Owners lift a pool robot out of the water by this piece on its nose. Full of water, it pulls forward with 200 N in the middle of the grip.

Datum: pool floor below the robot's centre, y backward, z up, mm. The body offers four wells of 10.4 mm, with floors at (±128, -170, 186) and (±130, -151, 213). Screws of 4 mm come up through each floor. At x ±110 the body's face runs from y -192 at z 172 to y -148 at z 242; at x ±150 it lies 12 to 20 further back. Between x ±104 a scoop for the hand opens behind the grip, with its back wall at y -157 at z 181.

A cable post of 22.5 mm stands at (-134, -201) up to z 207 and must stay free. Stay behind y -215. Wet hands, sun, chlorine. We need 40,000 a year.

The piece spans 260 mm between its outer screws, so bending of the grip comes first. 200 N x 260 / 4 is 13 N·m. A plain 3 mm strip would be too limp, so I make the grip a channel, open below: a front wall about 29 mm high, a roof, and a shorter wall behind for the fingers. Its section modulus is about 0.75 cm³, which gives 17 MPa. ASA carries that and stands the sun.

The channel opens downward and the bosses point the same way, so one core forms the whole back of the moulding without slides. The channel's inside corners are rounded by half a wall.

Four bosses of 9.6 mm reach into the wells with 0.8 mm of play, since two mouldings won't agree exactly over 260 mm. The ends follow the body's face with a gap of 0.3 mm. One of them is scalloped round the cable post.

The model, in CadQuery:

```python
"""Handle. The grip is a channel, open below."""

import math
import cadquery as cq

DRAFT = 1
FINE_DRAFT = 0.6
PILOT_D = 3.2
SHELF_Z = 95
FLANK = [
    (205, (174, 130), (134, 238), (126, 255), (124.5, 263), (121, 270)),
    (160, (174, 130), (138, 235), (129.5, 251), (127.5, 262), (124, 270)),
    (108, (172, 130), (151, 218), (141, 228), (135, 260), (130.5, 271)),
    (58, (169.5, 125), (160, 194), (149, 210), (140.5, 259), (135.5, 271)),
    (15, (168, 115), (164, 167), (152.5, 198), (144, 257), (138.5, 270.5)),
    (-25, (167.5, 100), (165, 142), (155.5, 190), (147, 255), (141, 269)),
    (-70, (167.5, 80), (165.5, 117), (159, 190), (150.5, 250), (142, 266)),
    (-120, (165.5, 70), (163.5, 105), (158.5, 192), (152.5, 244), (141, 259)),
    (-170, (161, 65), (158.5, 100), (151.5, 190), (147.5, 239), (137, 252)),
    (-220, (154, 60), (151.5, 98), (141, 188), (138, 234), (129, 245)),
]
FLANK_FULLNESS = (0.65, 0.25, 0.3, 0.1)
CREASE_X, FAR_X = 110, 180
BROW = [(137, -214, -206, -190), (172, -204, -196, -176), (207, -186, -178, -152), (242, -160, -152, -118), (277, -126, -118, -74)]
CHIN = [(133, -206, -199, -180.5), (200, -202.5, -194, -173)]
HANDLE_T = 3
HANDLE_TOP_Z = 241
GRIP_DEPTH = 14
HANDLE_LOWER = [(84, 158), (92, 154), (108, 134), (175, 156)]
HANDLE_WINDOW, WINDOW_R = [(76, 187), (90, 191), (108, HANDLE_TOP_Z)], 12
HANDLE_SCREWS = [(s * x, y, z) for s in (-1, 1) for x, y, z in ((128, -170, 186), (130, -151, 213))]
HANDLE_BOSS_D, GRIP_WALL_HALF, GRIP_WALL_Z, GRIP_WALL = 9.6, 104, 176, (-180.5, -172.5, -154)  # the wall behind the grip: y in the middle, at the crease and far out
POST_X = -134
POST_Y = -201
POST_D = 22.5
TAN = lambda degrees: math.tan(math.radians(degrees))
level = lambda z: cq.Workplane("XY", origin=(0, 0, z))
across = lambda x: cq.Workplane("YZ", origin=(x, 0, 0))  # its sketch is y, z; it faces +x
facing = lambda y: cq.Workplane("XZ", origin=(0, y, 0))  # its sketch is x, z; it faces -y


def both_sides(half):
    """A half outline and its mirror image."""
    return [*half, *[(-x, y) for x, y in reversed(half)]]


def oblong(x0, x1, y0, y1):
    return [(x0, y0), (x1, y0), (x1, y1), (x0, y1)]


def inset(points, distance):
    """The corners of an open line, moved to its left."""
    corners = [cq.Vector(*p) for p in points]
    normals = [cq.Vector(0, 0, 1).cross(b - a).normalized() for a, b in zip(corners, corners[1:])]
    pairs = zip([normals[0], *normals], [*normals, normals[-1]])
    return [(p + (a + b) * (distance / (1 + a.dot(b)))).toTuple()[:2] for p, (a, b) in zip(corners, pairs)]


def prism(points, plane, height):
    return plane.polyline(points).close().extrude(height)


def peg(base, length, d, draft):
    """An upright round of diameter d at its base, which narrows along its way by the draft."""
    return cq.Solid.makeCone(d / 2, d / 2 - length * TAN(draft), length, cq.Vector(*base), cq.Vector(0, 0, 1))


def boss(tip, length, d):
    """A screw boss, from its tip to its wider root."""
    return peg(tip, length, d, -FINE_DRAFT)


def pilot(mouth, depth, d=PILOT_D):
    """The cored hole of a thread-forming screw."""
    return peg(mouth, depth, d, FINE_DRAFT)


def flanks():
    """The body between the sculpted sides and under the rim."""
    sections = []
    for y, *line in FLANK:
        edges = [cq.Edge.makeLine(cq.Vector(-x, y, z), cq.Vector(x, y, z)) for x, z in (line[0], line[-1])]
        for (x0, z0), (x1, z1), fullness in zip(line, line[1:], FLANK_FULLNESS):
            bulge = math.tan(fullness * math.atan2(x0 - x1, z1 - z0) / 2) / 2
            middle = ((x0 + x1) / 2 + bulge * (z1 - z0), (z0 + z1) / 2 + bulge * (x0 - x1))
            edges += [
                cq.Edge.makeThreePointArc(*[cq.Vector(s * x, y, z) for x, z in ((x0, z0), middle, (x1, z1))])
                for s in (-1, 1)
            ]
        sections.append(cq.Wire.assembleEdges(edges))
    return cq.Solid.makeLoft(sections)


def air_ahead(levels, ruled):
    """All that lies in front of a bowed face with swept corners."""
    sections = [
        level(z)
        .moveTo(-CREASE_X, crease)
        .threePointArc((0, middle), (CREASE_X, crease))
        .lineTo(FAR_X, far)
        .lineTo(FAR_X, -260)
        .lineTo(-FAR_X, -260)
        .lineTo(-FAR_X, far)
        .close()
        .val()
        for z, middle, crease, far in levels
    ]
    return cq.Solid.makeLoft(sections, ruled)


def set_back(levels, depth):
    """Levels of the front, moved in by depth square to the face."""
    near = [(levels[max(k - 1, 0)], levels[min(k + 1, len(levels) - 1)]) for k in range(len(levels))]
    return [(row[0], *[row[i] + depth * math.hypot(1, (b[i] - a[i]) / (b[0] - a[0])) for i in (1, 2, 3)]) for row, (a, b) in zip(levels, near)]


def post_room(depth=0.0):
    """The scallop in which the cable's post stands."""
    return peg((POST_X, POST_Y, SHELF_Z), 120, POST_D + 0.8 + 2 * depth, -FINE_DRAFT)


def nose(depth=0.0):
    """All that lies more than depth behind the handle's face."""
    return (
        prism(oblong(-176, 176, -230, -90), level(CHIN[0][0] + 0.5), 120)
        .cut(air_ahead(set_back(BROW, depth), False))
        .cut(air_ahead(set_back(CHIN, depth), True))
        .cut(post_room(depth))
    )


def handle_window():
    (x0, z0), (x1, z1) = HANDLE_WINDOW[-2:]
    corners = both_sides([*HANDLE_WINDOW[:-1], (2 * x1 - x0, 2 * z1 - z0)])
    return prism(corners, facing(-80), 170).edges("|Y").fillet(WINDOW_R)


def ahead_of_wall(forward, lean):
    return air_ahead([(GRIP_WALL_Z + up, *[y - forward + lean * up * TAN(DRAFT) for y in GRIP_WALL]) for up in (0, 45)], True)


lip = inset([(0, HANDLE_WINDOW[0][1]), *HANDLE_WINDOW], -HANDLE_T)[1:]
run_out = prism([(-230, 150), (-172, 150), (-172, 195), (-158, 233), (-230, 233)], across(-120), 240)
reach = prism(oblong(-GRIP_WALL_HALF, GRIP_WALL_HALF, 150, 230), facing(-150), 80).intersect(ahead_of_wall(0, 1))

behind = (
    nose(HANDLE_T)
    .cut(prism(both_sides(lip), facing(-100), 130).intersect(run_out).cut(nose(GRIP_DEPTH).cut(reach)))  # lip for the fingers
    .cut(reach.cut(ahead_of_wall(HANDLE_T, -1)))
)
for at in HANDLE_SCREWS:
    behind = behind.cut(boss(at, 30, HANDLE_BOSS_D))

handle = (
    prism(both_sides([*HANDLE_LOWER, (HANDLE_LOWER[-1][0], HANDLE_TOP_Z)]), facing(-100), 120)
    .intersect(nose())
    .intersect(flanks())
    .cut(behind)
    .cut(handle_window())
)
under_lip = cq.Vertex.makeVertex(0, GRIP_WALL[0] - GRIP_DEPTH / 2, HANDLE_WINDOW[0][1] - HANDLE_T)
roof = handle.faces().sort(lambda f: f.distance(under_lip))[0]
handle = roof.edges().sort(lambda e: e.Length())[-2:].fillet(HANDLE_T / 2)  # the channel's corners

pilot_room = nose(HANDLE_T - 0.6)
for at in HANDLE_SCREWS:
    handle = handle.cut(pilot_room.intersect(pilot(at, 28)))

result = handle
```
